- Keeps the dirt of a drive wheel out of the battery's room in a robot's side box. The same piece must serve the left and the right box; 300 a year.
- Datum: the front of the battery's room, at deck level, on the box's middle line; x runs to the rear.
- Inside the box there are 247.6 mm between the side walls and 340.8 mm from deck to roof. At the rear, the box's own foot begins at x 513.
- The outer side wall has an opening for the battery, from x -156.5 to 479.5 and from the floor to 302 mm up, so it runs past the bulkhead. Its lid lies 1.2 mm outside the wall's inner face. A sill on the lid fills the opening up to 37 mm.
- The 18 kg battery stands on this piece over a steel deck. M5 screws come up through both at x 44 and 400, 198 mm apart across. Their middle lies 5 mm toward the robot's centre. Each battery foot is 24 mm wide and 212 mm long.
- Two 8 mm motor leads pass to the front, 294 mm up.
- Wet putty and grit from the wheel.

The deck carries the battery, so this piece only has to seal. That allows 0.91 mm sheet, and 5052 takes the fold and the welds.

One fold makes the floor and the bulkhead together, which leaves no seam in the corner where water would gather. The floor runs 513 mm back to the box's foot and the bulkhead rises 340.8 mm to the roof. At 247.6 mm wide, the piece touches both side walls, except where the bulkhead crosses the outer wall's opening. Where it touches, it is stitch welded and the seams are sealed.

From 37 to 302 mm up, the bulkhead's outer edge stands 1.2 mm short of the lid, and dirt would get in there. A wider bulkhead can't close the gap: to fit both boxes it would have to grow at both edges, and one would run into the inner side wall. I therefore ask the lid's designer for a strip of closed-cell foam tape, 12 x 4 mm and 265 mm long, on the inside of the lid, where it presses on that edge.

The battery sits 5 mm off the middle, to opposite sides in the two boxes. I cut both hole patterns, eight holes of 5.5 mm, and one part then fits either side. The spare holes lie 10 mm from the used ones. The battery's feet cover two of them; the outer two lie just past the feet's ends and are closed with the seams' sealant.

A 28 mm hole in the bulkhead takes a grommet for the two leads. The grommet's bore is 23 mm, or 415 mm², and the leads fill only 101 mm² of it, so putty and grit would pass through the rest. A plug of closed-cell foam, 25 mm across and 20 mm long, with two slit 8 mm holes, is squeezed into the bore round the leads and closes it.

CAD program (CadQuery, mm):

```python
"""Box floor."""

import cadquery as cq

LINER = 0.91
SKIN = 1.21
BEND = {LINER: 1.5}
CLEAR = {5: 5.5}
TAIL_X = 570
BOX_L = 745
BOX_W = 250
BOX_H = 342
BOX_X, BOX_Y = TAIL_X - BOX_L / 2, 250
BOX_FOOT = 21
BULKHEAD_X, BULKHEAD_PORT, BULKHEAD_PORT_D = 36 - BOX_X, (0, 294), 28  # parts the battery from the wheel
BATTERY = (420, 180, 235)  # passes the lid's opening
BATTERY_AT = [(258, -245), (258, 245)]
BATTERY_FEET = [(u, v) for u in (-178, 178) for v in (-BATTERY[1] / 2 - 9, BATTERY[1] / 2 + 9)]


def make_box_floor():
    """Floor and bulkhead of the battery's room; stitch welded, and the seams sealed.

    x = 0 is the middle of the box's length, 161.5 behind the front of the battery's room.
    """
    top, end = BOX_H - SKIN, BOX_L / 2 - BOX_FOOT
    bend = BEND[LINER] + LINER
    floor = (
        cq.Workplane("XZ")
        .moveTo(BULKHEAD_X, top)
        .lineTo(BULKHEAD_X, bend)
        .tangentArcPoint((BULKHEAD_X + bend, 0), relative=False)
        .lineTo(end, 0)
        .lineTo(end, LINER)
        .lineTo(BULKHEAD_X + bend, LINER)
        .tangentArcPoint((BULKHEAD_X + LINER, bend), relative=False)
        .lineTo(BULKHEAD_X + LINER, top)
        .close()
        .extrude(BOX_W / 2 - SKIN, both=True)
    )

    # for a grommet, which a slit foam plug closes round the leads
    port = (
        cq.Workplane("YZ", origin=(BULKHEAD_X, 0, 0))
        .pushPoints([BULKHEAD_PORT])
        .circle(BULKHEAD_PORT_D / 2)
        .extrude(3, both=True)
    )

    feet = [
        (x - BOX_X + u, y - way * BOX_Y + v)
        for way, (x, y) in zip((-1, 1), BATTERY_AT)
        for u, v in BATTERY_FEET
    ]
    foot_holes = cq.Workplane("XY").pushPoints(feet).circle(CLEAR[5] / 2).extrude(LINER)

    return floor.cut(port).cut(foot_holes)


result = make_box_floor()
```
